Five infrared lamps with receivers, and two more receivers for a dock beacon, look out through a robot vacuum's bumper. They need a cover that lets infrared through, hides them from view and keeps dust out.

Heights are from the floor, x from the robot's middle. The bumper's wall is a cone about the robot's upright axis, outer radius 159.7 mm at z 47 and 159.5 mm at z 66. It has a recess 0.8 mm deep. Seen from the front the recess is 284.3 mm wide and runs from z 46.85 to 66.15, with corners of 3 mm. In its floor are ports from z 50 to 62, at x −20 to 20 and, on both sides, 30 to 64, 72 to 103 and 113 to 136. Nothing should stand more than 3 mm out of the wall. Low furniture may strike it with 2.6 kg at 0.28 m/s. Yearly need: 100,000.

Polycarbonate takes knocks, and in a black grade that passes infrared it looks like a dark band. One curved strip covers all seven ports, so there are no joints between them to line up.

The strip fills the 0.8 mm recess and stands 1 mm proud, which makes it 1.8 mm thick. Its outline is 284 x 19 mm, with 0.15 mm of gap all round and corners of 3.3 mm, a little rounder than the recess. Below the ports 3 mm of its back lies on the recess floor and above them 4 mm; that is where adhesive tape holds it.

It is moulded with its front toward the opening direction. At the ends, x ±142, the surface has turned 63 degrees from the front, so 27 degrees remain to the draw and nothing is undercut. The gate goes in the middle of the top edge.

The part in CadQuery (millimetres):

```python
"""Bumper window."""

import math
import cadquery as cq

DRAFT = 0.6
LEAN = math.tan(math.radians(DRAFT))
R = 160
WINDOW_X, WINDOW_Z, WINDOW_SEAT, WINDOW_PROUD = 142, (47, 66), 0.8, 1
FLANGE_Z = 19
BUMPER_Z = FLANGE_Z - 0.2


def bumper_r(z):
    return R - (z - BUMPER_Z) * LEAN


low, high = WINDOW_Z
window = (
    cq.Workplane("XZ")
    .polyline([
        (bumper_r(low) - WINDOW_SEAT, low),
        (bumper_r(low) + WINDOW_PROUD, low + 0.1),
        (bumper_r(high) + WINDOW_PROUD, high - 0.1),
        (bumper_r(high) - WINDOW_SEAT, high),
    ])
    .close()
    .revolve(360, (0, 0, 0), (0, 1, 0))
)
ends = (
    cq.Sketch()
    .polygon([
        (WINDOW_X, low),
        (WINDOW_X, high),
        (0, high + 10),
        (-WINDOW_X, high),
        (-WINDOW_X, low),
        (0, low - 10),
        (WINDOW_X, low),
    ])
    .vertices("<X or >X")
    .fillet(3.3)
    .reset()
)
window = window.intersect(
    cq.Workplane("XZ", origin=(0, 70, 0)).placeSketch(ends).extrude(70 - (R + 2), taper=DRAFT)
)

result = window
```
